Behind the stator of a three-phase motor, the parallel paths of the winding must be joined: one conductor for each phase and one for the star point, all the same piece. 24,000 a year.

- A phase conductor takes 23 A continuously from a lead at the top of the motor and feeds four coil ends spaced 90° apart. The star conductor joins twelve ends.
- It lies round the taped end turns, which are 126.2 mm across. The earthed housing round them has a 138 mm bore, and sleeved coil ends about 2 mm thick must pass between. At the top, the grommet of the leads reaches in to 66 mm from the axis, over 12.5 mm to each side; the two coil ends due there, one of a phase and one of the star point, land 17° beside the top instead.
- The four lie side by side, 4.5 mm from centre to centre, with up to 600 V between neighbours.
- Coil ends and lead are soldered on. Resin then fixes everything.
- Surroundings at about 120 °C.

A hoop of round copper wire reaches every coil end by the shortest way and needs no tool of its own, only a bending program. It is varnished after bending, with the solder spots masked.

The wire is 2 mm thick, 3.1 mm² in section. The lead lands at the top and the current splits both ways. At worst three of the four coil ends lie on one side, and the first stretch carries 17.3 / 3.14 = 5.5 A/mm². With 4.5 mm spacing, 2.5 mm stays free between neighbours.

The centre line has a radius of 64.1 mm, which lays the wire on the tape. Outside it, 3.9 mm remain to the housing for the sleeved coil ends. Under the grommet only 0.9 mm remains, so they pass beside it. The hoop is left open by 10°, since no current needs to pass there. With the gap near the bottom, both sides stay fed.

The model, in build123d:

```python
"""Phase ring. An open hoop of varnished copper that joins the four paths of a phase, or all twelve at the star point.

Z is the motor's axis and points to its shaft end. The gap is drawn next to +X; in the motor the hoop is turned
so that the middle of the gap lies 10 degrees to the right of the bottom, seen from the shaft end.
"""

from build123d import *

SLOT_FOOT = 63
LINER_T = 0.5
HEAD_R = SLOT_FOOT - LINER_T + 0.1
TAPE_T = 0.5
PHASE_WIRE = 2
PHASE_RING_OPEN = 10
PHASE_RING_R = HEAD_R + TAPE_T + PHASE_WIRE / 2

with BuildPart() as ring:
    with BuildSketch(Plane.XZ):
        with Locations((PHASE_RING_R, 0)):
            Circle(PHASE_WIRE / 2)
    revolve(axis=Axis.Z, revolution_arc=360 - PHASE_RING_OPEN)

result = ring.part
```
